- Job: hold down the edge of a plastic hood on a floor that people walk on, and take knocks from shoes and trolleys.
- Datum on the floor, x to the right, y forward.
- The hood's foot line is an arc through (487, -600), (594, 0) and (487, 600), then runs along y 600 back to x 382. The wall meets the floor 3 to 14 mm inside it, the most at the front corner.
- Its brim is 5 mm thick and reaches 24 mm outside that line. A 3 mm fillet joins it to the wall.
- Under the brim: 8 mm aluminium panels that can be tapped, with an 8 mm seam at y -63.
- The panels form a disc of radius 1078 that turns about (0, -350), and the hood turns with it. A fixed steel rim, level with the panels, begins at radius 1088, with a rubber seal in the gap.
- At the rear, another strip ends at y -602.
- A scuff strip lies on top from y 410 to 598 and shares the screws there.
- Six a year.

A strip that follows the hood's foot presses the brim down evenly, where single washers would let thin plastic lift between them. It is laser-cut from 10 mm 5052 sheet, because the curve costs nothing extra that way.

It is 20 mm wide and lies from 4 to 24 mm outside the foot line, so at least 7 mm from the wall. The inner edge so clears the 3 mm fillet, and the outer edge is flush with the brim except at the front corner. The strip turns the front corner in one piece and ends at x 382. At the rear it stops at y -590, 12 mm short of its neighbour.

Twelve 5.5 mm holes run along the middle of the arc. Nine are 110 mm apart in y, and none comes nearer than 47 mm to the seam's middle. The other three, at y 440, 505 and 570, also hold the scuff strip.

A thirteenth 5.5 mm hole is at (430, 614). Without it the strip would have no screw in its last 160 mm, round the front corner to x 382, and wouldn't clamp the brim there. The hood's designer is asked for a hole to match in the brim, and the panel's designer for an M5 thread.

At full width, strip and brim would reach radius 1092 about the disc's centre at that corner. That is 14 mm past the panels and 4 mm over the fixed rim, on which the brim would rub as the disc turns. So the strip is cut back there to radius 1084, 4 mm short of the rim, which leaves it 12 mm wide. The brim lies on the floor and must be cut back further, to radius 1077, to stay on the panels and off the seal. That is asked of the hood's designer.

The model, in CadQuery:

```python
"""Right hood strip. Clamps the hood's brim to the floor disc. z = 0 is the strip's underside, on the brim and 5 mm above the floor."""

import math
import cadquery as cq

SLOT_X, SLOT_HALF = 227, 155  # the link arm's slot between the hoods
HOOD_REAR = 598
HOOD_FOOT = [(487, 600), (594, 0)]
BRIM, STRIP_W, STRIP_T = 24, 20, 10
CORNER_SCREWS = (440, 505, 570)
FRONT_SCREW = (430, 614)  # holds the end that lies round the front corner
DISC_CENTRE, STRIP_R = (0, -350), 1084  # keeps the front corner 4 mm short of the fixed rim as the disc turns


def hood_plan(out):
    """The hood's outline on the floor, grown by out."""
    (x, y), crown = HOOD_FOOT
    back = SLOT_X + SLOT_HALF - 60
    return (
        cq.Workplane("XY")
        .moveTo(back, y)
        .lineTo(back, -y)
        .lineTo(x, -y)
        .threePointArc(crown, (x, y))
        .close()
        .offset2D(out, "arc")
    )


def hood_box():
    x, y = SLOT_X + SLOT_HALF, -HOOD_REAR
    return cq.Workplane("XY", origin=(x, y, 0)).box(700 - x, 700 - y, 400, centered=False)


def hood_screws():
    (x, y), (crown, _) = HOOD_FOOT
    r = (y * y + (crown - x) ** 2) / (2 * abs(crown - x))
    ys = [*range(-550, 331, 110), *CORNER_SCREWS]
    out = BRIM - STRIP_W / 2
    return [(crown + math.sqrt((r + out) ** 2 - v * v) - r, v) for v in ys]


disc = cq.Workplane("XY", origin=(*DISC_CENTRE, 0)).circle(STRIP_R).extrude(400)

result = (
    hood_plan(BRIM)
    .extrude(STRIP_T)
    .cut(hood_plan(BRIM - STRIP_W).extrude(STRIP_T))
    .intersect(hood_box().translate((0, 8, 0)))
    .intersect(disc)
    .faces(">Z")
    .workplane(origin=(0, 0, STRIP_T))
    .pushPoints([*hood_screws(), FRONT_SCREW])
    .hole(5.5)
)
```
